Air enters a screw compressor past this valve disc, which must also shut by itself when the flow stops. Datum: the seat's face; up is toward the incoming air.

- The seat is a flat aluminium ring, 54 to 68 mm in diameter. Above it is a 54 mm throat, below it a 78 mm chamber.
- The disc slides 15 mm down along a stem of 11.94 mm. A light spring, 17 mm outside, pushes it up from below.
- A rubber bead is bonded into its upper face on a 58 mm circle. It is 3 mm wide at the foot and 2 mm high, and must stand 0.4 mm proud. Metal must stop the disc before the rubber is crushed.
- The stem's head, 14 mm across, can lift the disc with 2.2 kN while 11.5 bar acts from below.
- 5 m³/min of damp, oily air.
- 800 a year.

Damp air and sliding on a steel stem point to brass, turned from bar. The sealing face and the bore are cut in one holding, so that they are square to each other.

The disc is 63 mm across. Outside the bead's groove, 3 mm wide and 1.6 deep, that leaves a 1 mm rim as the metal stop. In the chamber it leaves 1660 mm² for the air, about 50 m/s.

A boss, 18 mm across and 14 high, makes the bore 20 mm long. With 0.06 mm of play the disc tilts by 0.17 mm across the bead, which the rubber takes up. A bore of 6 mm would allow 0.58 mm, more than the bead stands proud.

Reckoned as a plain 6 mm disc, pressure (1.24 p a²/t²) gives 38 MPa and the stem's lift about 89, together 127. The boss stiffens the middle, but this needs a pressure test.

CAD program (build123d, mm):

```python
"""Intake poppet. Floats on its stem, so that it is the check valve too: its spring shuts it as soon as the airend stops drawing."""

import math
from build123d import *

RIGHT = (1, 0, 0)
FRONT = (0, 1, 0)
UP = (0, 0, 1)
CUT = Mode.SUBTRACT
CENTRE = (0, 0)
STEM_D = 12
POPPET_T = 6
POPPET_BOSS = 14
POPPET_BEAD_R = 29
BEAD_GROOVE = (3, 1.6)


def across(axis, at=0):
    """The sketch plane at that height, and the way in which heights rise."""
    if isinstance(axis, Plane):
        return axis.offset(at), axis.z_dir
    plane, way = {"x": (Plane.YZ, RIGHT), "y": (Plane.XZ, FRONT), "z": (Plane.XY, UP)}[axis]
    return Plane(origin=Vector(way) * at, x_dir=plane.x_dir, z_dir=plane.z_dir), Vector(way)


def rounded_path(points, radii, close=False):
    """Straight lines through the points, with a tangent arc at each corner that has a radius. A negative one is a chamfer."""
    points, stations = [Vector(p) for p in points], []
    for k, (corner, radius) in enumerate(zip(points, radii)):
        if not radius or not close and k in (0, len(points) - 1):
            stations.append((corner,))
            continue
        back, on = (points[k - 1] - corner).normalized(), (points[(k + 1) % len(points)] - corner).normalized()
        if radius < 0:
            stations += [(corner - back * radius,), (corner - on * radius,)]
            continue
        half = math.radians(back.get_angle(on)) / 2
        crown = corner + (back + on).normalized() * (radius / math.sin(half) - radius)
        stations.append((corner + back * (radius / math.tan(half)), crown, corner + on * (radius / math.tan(half))))
    edges = []
    for k, here in enumerate(stations):
        if len(here) == 3:
            edges.append(Edge.make_three_point_arc(*here))
        there = stations[(k + 1) % len(stations)]
        if (close or k + 1 < len(stations)) and (there[0] - here[-1]).length > 1e-6:
            edges.append(Edge.make_line(here[-1], there[0]))
    return Wire(edges)


def outline_face(outline):
    """A face from corners (u, v) or (u, v, radius)."""
    return Face(rounded_path([p[:2] for p in outline], [p[2] if len(p) > 2 else 0 for p in outline], close=True))


def rect(u0, u1, v0, v1, radius=0):
    return [(u0, v0, radius), (u1, v0, radius), (u1, v1, radius), (u0, v1, radius)]


def turned(profile, axis="z", centre=CENTRE, mode=Mode.ADD):
    """A profile of (radius, height) or (radius, height, fillet), revolved."""
    plane, way = across(axis)
    origin = plane.from_local_coords(centre)
    half = Plane(origin=origin, x_dir=plane.x_dir, z_dir=plane.x_dir.cross(way))
    revolve(half * outline_face(profile), Axis(origin, way), mode=mode)


def bead_groove(radius, way):
    """In a valve's face at z = 0, whose metal lies that way along z."""
    width, depth = BEAD_GROOVE
    turned(rect(radius - width / 2, radius + width / 2, 0, way * depth), mode=CUT)


with BuildPart() as poppet:
    turned([(STEM_D / 2, -POPPET_T), (31.5, -POPPET_T, -2), (31.5, 0), (9, 0, 3), (9, POPPET_BOSS, -0.5), (STEM_D / 2, POPPET_BOSS)])
    bead_groove(POPPET_BEAD_R, -1)

result = poppet.part
```
